This slide presses two grooved rollers 25 mm forward against a wire to straighten it. Datum: bed surface z = 0, roller axes y = 0 with the wire towards -y, x = 0 midway between them.
- Rollers: 45 apart, 30 in diameter, 20 high, middle at z = 15; pins 8 x 28; 0.5 washers at both ends, 0.2 float
- Bed: side walls 84 apart; holding-down lips 5.55 above it, 76 apart. Bonded 1 mm dry liners run on bed and lips; the side walls are touched directly.
- Push: 294 N at x = 5, z = -37, through a lug with M4 screws from below at x = -3 and 13, y = 20
- Stop: 8 mm rod along y at x = 0, z = 15; its 13 mm head catches the slide from between the rollers
- Opposite rollers span z = 5 to 25; at full stroke their axes are at y = -17, on feet 18 in diameter

Wire dust; 50 a year.

The rollers need support at both ends, and the lips that hold them must pass under and over the opposite rollers. That gives a block with an open mouth, milled from 42CrMo4.

The sole is 3.5 mm thick: with two liners it makes 5.5 mm, leaving 0.05 mm of play. Its top, at z = 4.5, passes 0.5 mm under the opposite rollers. The mouth is 21.2 mm high for roller, washers and float. Both lips end at y = -7.5, 0.5 mm short of the feet at full stroke.

Push and wire lie 52 mm apart in height, a couple of 15.3 N m, so the sole is 60 mm long. It is 83.9 mm wide, and nitrided because its edges rub on the side walls.

Behind the mouth the block is 14 mm thick, with a notch that leaves 7 mm round the rod. This wall takes the lug's threads and stops on the rod's head; the rod passes through a 9 mm hole. The pin holes, 7.98 mm, are ground in line and grip the pins.

The part in build123d (millimetres):

```python
"""Slide. The origin is the middle of the sole's lower front edge: y = -7.5, z = 1 from the brief's datum."""

from build123d import *

G_EIGHTH, G_QUARTER = 9.73, 13.16
PITCH = {2: 0.4, 3: 0.5, 4: 0.7, 5: 0.8, 6: 1, 8: 1.25, 10: 1.5, 20: 1.5, G_EIGHTH: 0.907, G_QUARTER: 1.337}  # M20: gland thread, EN 60423
CLEARANCE = {3: 3.4, 4: 4.5, 5: 5.5, 6: 6.6, 8: 9}
BEARING_688 = (8, 16, 5)
slip = 0.02  # the pin holes are this much under the pins' nominal 8, to grip them
roller_h = 20
roller_pitch = 45
roller_foot_h = 5
wire_h = roller_foot_h + roller_h / 2
slide_x = -15
liner_t = 1
sole_l = 60
slide_l, slide_w, slide_h, slide_front, slide_lip = 75, 38, 30 - liner_t, 19, 4.5 - liner_t
slide_back = slide_front + slide_w
slide_mouth, notch_l, notch_w, notch_r = 24, 21, 7, 2
notch_floor, notch_corner, lug_thread, slide_root_r = 6, 6, 6.5, 0.5
groove_inset = 7.5
shim_t = 0.5
stack_float = 0.2
mouth_h = roller_h + 2 * shim_t + stack_float
gib_span = 102
gib_foot = 9
slide_play = 0.05
tongue_span = gib_span - 2 * (gib_foot + slide_play)
cylinder_x = -10
lug_pitch = 16
lug_screw_y = slide_back - notch_w - (slide_w - notch_w - slide_mouth) / 2
depth_h = wire_h
depth_shank_d = 8
UNDER = (Align.CENTER, Align.CENTER, Align.MAX)
DOWN = Rot(180, 0, 0)
BACK = Rot(-90, 0, 0)


def grid(dx, dy, at=(0, 0)):
    """The corners of a rectangle; a pair if one side is 0."""
    return [(at[0] + x, at[1] + y) for x in sorted({-dx / 2, dx / 2}) for y in sorted({-dy / 2, dy / 2})]


def places(points, z=0, facing=Rot(0, 0, 0)):
    return [Pos(x, y, z) * facing for x, y in points]


def tapped(d, depth):
    """A blind thread, with its core hole three pitches deeper."""
    Cylinder(d / 2, depth, align=UNDER, mode=Mode.SUBTRACT)
    Cylinder(round(d - PITCH[d], 1) / 2, depth + 3 * PITCH[d], align=UNDER, mode=Mode.SUBTRACT)


lug_screw_at = grid(lug_pitch, 0, (cylinder_x - slide_x, lug_screw_y - slide_front))

front = (Align.CENTER, Align.MIN, Align.MIN)
with BuildPart() as p:
    Box(tongue_span, sole_l, slide_lip, align=front)  # the sole's edges are the tongues under the bed's holding-down lips
    Box(slide_l, slide_w, slide_h, align=front)
    with Locations((0, 0, slide_lip)):
        Box(slide_l, slide_mouth, mouth_h, align=front, mode=Mode.SUBTRACT)
    fillet([p.edges().sort_by_distance((0, slide_mouth, z))[0] for z in (slide_lip, slide_lip + mouth_h)]
           + [p.edges().sort_by_distance((x, y, slide_lip))[0] for x, y in [(0, slide_w), *grid(slide_l, 0, (0, slide_w - 1))]], slide_root_r)
    with BuildPart(mode=Mode.SUBTRACT) as notch:
        with BuildSketch(Plane.XZ.offset(-slide_w)):
            with Locations((0, slide_h)):
                RectangleRounded(notch_l, 2 * (slide_h - notch_floor), notch_corner)
        extrude(amount=notch_w)
        fillet(notch.edges().group_by(Axis.Y)[0], notch_r)
    with Locations(grid(roller_pitch, 0, (0, groove_inset))):
        Hole((BEARING_688[0] - slip) / 2)
    with Locations(Pos(0, slide_w, depth_h - liner_t) * BACK):
        Hole(CLEARANCE[depth_shank_d] / 2)  # way for the stop's rod
    with Locations(places(lug_screw_at, 0, DOWN)):
        tapped(4, lug_thread)

result = p.part
```
